Two of these side by side hold the lower end of the actuator that tilts a patient table. They hang from a cross tube 60 mm wide and 80 mm high. An electrics box stands 10 mm from that tube's head-side face, behind both hangers, and reaches from the level of the tube's underside to 168 mm below it. From the middle of that tube's underside, the actuator's 12 mm pin lies 203 mm down and 20 mm toward the foot end.

The actuator's eye is 26 mm wide. From the pin the actuator rises toward the foot at 33 to 43 degrees, and 26 mm along it becomes a gear case 62 mm wide and deep, wider than the pair. It pushes back along its own line with 13.5 kN at its peak. The pin's place stays open to tools after the platform is welded. 240 a year.

The pin hangs 203 mm below the tube, so the push mostly bends the hanger, and the gear case takes away the straight path up. I cut the plate from 8 mm S355 by laser and bring it round behind the case.

From the pin's 18 mm radius it goes toward the head end into a neck 42 mm wide, then widens to 99 mm under the tube. There it laps the whole underside and also runs 67 mm up the tube's foot-side face. Welds on two faces resist the turning that one weld under the tube would take alone.

The neck is the weakest place. Half the peak push, 6.75 kN at a lever of 56 mm, gives 375 N m, or about 170 MPa with the pull added. S355 keeps a factor of two there. The hole is drilled and reamed through both hangers after welding, so the pin fits at 12 mm.

CAD program (FreeCAD, mm):

```python
"""Tilt hanger. x runs toward the head end and z up; the middle of the tube's underside is at x = 1125, z = -37, and y = 0 is the middle of the plate."""

import math
import FreeCAD as App
import Part
from FreeCAD import Vector

RAIL = (30, 80, 3)
THRUST_TUBE = (60, 80, 4)
LUG_T = 8
LUG_R = 18
PIN_D = 12
PLATFORM_Z = 3
PLATFORM_UNDER = PLATFORM_Z - RAIL[1] / 2
THRUST_X, TILT_FOOT = 1125, (1105, -240)
FAR = Vector(0, 1, 0)


def lug_outline(corners, eye, radius, y):
    """Corners, anticlockwise, closed by two tangents to a round end about the eye."""
    def on_end(angle):
        return Vector(eye[0] + radius * math.cos(angle), y, eye[1] + radius * math.sin(angle))

    angles = []
    for corner, turn in ((corners[-1], 1), (corners[0], -1)):
        dx, dy = corner[0] - eye[0], corner[1] - eye[1]
        angles.append(math.atan2(dy, dx) + turn * math.acos(radius / math.hypot(dx, dy)))
    start, end = angles[0], angles[1] + 2 * math.pi
    touch = [on_end(start), on_end(end)]
    points = [touch[1]] + [Vector(x, y, z) for x, z in corners] + [touch[0]]
    edges = [Part.LineSegment(a, b).toShape() for a, b in zip(points, points[1:])]
    edges.append(Part.Arc(touch[0], on_end((start + end) / 2), touch[1]).toShape())
    return Part.Face(Part.Wire(edges))


def lug(corners, eye, radius=LUG_R, pin=PIN_D, t=LUG_T):
    plate = lug_outline(corners, eye, radius, -t / 2).extrude(FAR * t)
    hole = Part.makeCylinder(pin / 2, t + 2, Vector(eye[0], -t / 2 - 1, eye[1]), FAR)
    return plate.cut(hole)


x0, x1 = THRUST_X - THRUST_TUBE[0] / 2, THRUST_X + THRUST_TUBE[0] / 2

result = lug([(x1 + 4, -210), (x1 + 4, PLATFORM_UNDER), (x0, PLATFORM_UNDER), (x0, 30), (x0 - 35, 30), (x0 - 35, -100), (x0 + 22, -195)], TILT_FOOT)
Part.show(result)
```
